- Insulate the upper half of a split furnace round a 76.1 mm tube at 700 °C, over 860 mm of length.
- Datum: the tube's axis, which lies in the split plane.
- The steel case outside leaves 240 mm of width and 120 mm of height above the split. Its inside corners have a 1.5 mm radius.
- A 2 kW coil of four straight passes, each 10 mm thick, hangs on its own ceramic rods. The passes lie 52 mm from the axis, at 22.5° and 67.5° to each side of vertical. The coil goes in as one piece from the split face.
- At the ends the coil turns back within 20 mm. At one end its insulated tails reach 65 mm to each side.
- End plugs are held by 4.8 mm tapping screws that enter each end by up to 28.5 mm, at 70 mm sideways and 98 mm up, and at 103 and 50 mm.
- Both halves together should lose no more than about 0.4 kW.
- 25 a year.

Ceramic fibre board stands 700 °C, insulates, and can be routed without a mould. The lining starts as a sawn block, 240 × 120 × 860 mm, with its outer long edges chamfered by 2 mm to clear the case's bends.

A half-round channel of 100 mm diameter leaves 70 mm of board, or 67 mm behind the coil's grooves. At 0.09 W/m K, both halves lose about 2π × 0.09 × 0.86 × 620 / ln(1.08 × 240 / 100) = 320 W along their length, which leaves some of the 0.4 kW for the ends.

- **Coil grooves:** four, 10.2 mm wide, run straight in from the split face. Grooves cut radially would trap the coil; these let all four passes enter together. The coil then stays 9 mm from the tube.
- **End pockets:** 20 mm long, 140 mm wide and 59 mm deep, for the turns and tails.
- **Screw holes:** 3.8 mm pilots, 30 mm deep, so that the screws cut their own thread without bottoming.

The part in build123d (millimetres):

```python
"""Upper lining, drawn upside down: the tube's axis is x, the split face is z = 0, and the board lies below it."""

from math import cos, radians, sin
from build123d import *

LINING_L = 860
LINING_W = 240
LINING_BORE = 100
PLUG_T = 40
ELEMENT_D = 10
ELEMENT_R = 52
ELEMENT_ANGLES = (-67.5, -22.5, 22.5, 67.5)
TAIL_R = 66
LINING_SCREW_L = 70
LINING_PILOT = 3.8
LINING_SCREW_AT = (70, -98)
GUARD_SCREW_AT = (103, -50)
RIGHT = (1, 0, 0)
BACK = (0, 1, 0)
UP = (0, 0, 1)
CUT = Mode.SUBTRACT


def at(origin, z=UP, x=None):
    """The place whose z axis points along z."""
    return Plane(origin, x_dir=x or (BACK if abs(z[0]) == 1 else RIGHT if z[0] == 0 else UP), z_dir=z).location


def pair(x, y=0):
    return [(-x, y), (x, y)]


def rods(d, starts, way, length, mode=Mode.ADD):
    if starts:
        with Locations([at(start, way) for start in starts]):
            Cylinder(d / 2, length, align=(Align.CENTER, Align.CENTER, Align.MIN), mode=mode)


def drill(d, starts, way, depth):
    rods(d, starts, way, depth, CUT)


def pointed_holes(wall, starts, way):
    """Blind holes with a wall of (radius, depth), which end in the drill's point."""
    r, end = wall[-1]
    hole = revolve(outline([(0, 0), *wall, (0, end + 0.6 * r)], Plane.XZ), Axis.Z, mode=Mode.PRIVATE)
    with Locations([at(start, way) for start in starts]):
        add(hole, mode=CUT)


def drill_blind(d, starts, way, depth):
    pointed_holes([(d / 2, 0), (d / 2, depth)], starts, way)


def slab(wide, high, radius, z0, z1, centres=((0, 0),), mode=Mode.ADD):
    with BuildSketch(Plane.XY.offset(z0)) as plan:
        with Locations(*centres):
            if 2 * radius >= min(wide, high):
                SlotOverall(max(wide, high), min(wide, high), rotation=90 * (high > wide))
            else:
                RectangleRounded(wide, high, radius)
    extrude(plan.sketch, z1 - z0, dir=UP, mode=mode)


def outline(points, plane=Plane.XY):
    """A face through points (u, v), or (u, v, radius) where the corner is rounded."""
    with BuildSketch(plane) as face:
        Polygon(*[p[:2] for p in points], align=None)
        for p in points:
            if len(p) > 2:
                fillet(face.vertices().sort_by_distance((*p[:2], 0))[0], p[2])
    return face.sketch


def prism(points, start, end, plane=Plane.XY, mode=Mode.ADD):
    extrude(outline(points, plane.offset(start)), end - start, dir=plane.z_dir, mode=mode)


def symmetric(half):
    """A half outline and its mirror image across u = 0."""
    return [*half, *[(-p[0], *p[1:]) for p in reversed(half)]]


ELEMENT_LEGS = [(ELEMENT_R * sin(radians(a)), -ELEMENT_R * cos(radians(a))) for a in ELEMENT_ANGLES]
LINING_SCREWS = [*pair(*LINING_SCREW_AT), *pair(*GUARD_SCREW_AT)]
ELEMENT_SLOT, LINING_CHAMFER = ELEMENT_D + 0.2, 2
TAIL_D = 8
TURN_ROOM, TURN_ROOM_W, TURN_ROOM_L, TURN_ROOM_R = ELEMENT_R + ELEMENT_D / 2 + 2, 2 * TAIL_R + TAIL_D, 20, 11  # the pockets in which the coil turns back


def fibre_block(length):
    side = LINING_W / 2
    prism(symmetric([(side - LINING_CHAMFER, -side), (side, LINING_CHAMFER - side), (side, 0)]), -length / 2, length / 2, Plane.YZ)


def fibre_lining():
    half = LINING_L / 2
    fibre_block(LINING_L)
    drill(LINING_BORE, [(-half, 0, 0)], RIGHT, LINING_L)
    with BuildSketch(Plane.YZ) as grooves:
        for y, z in ELEMENT_LEGS:
            with Locations((y, 0)):
                SlotCenterToCenter(-2 * z, ELEMENT_SLOT, rotation=90)
    extrude(grooves.sketch, half, both=True, mode=CUT)
    slab(2 * TURN_ROOM_L, TURN_ROOM_W, TURN_ROOM_R, -TURN_ROOM, 0, pair(half), CUT)
    for end in (-1, 1):
        drill_blind(LINING_PILOT, [(end * half, *screw) for screw in LINING_SCREWS], (-end, 0, 0), LINING_SCREW_L - PLUG_T)


with BuildPart() as lining:
    fibre_lining()

result = lining.part
```
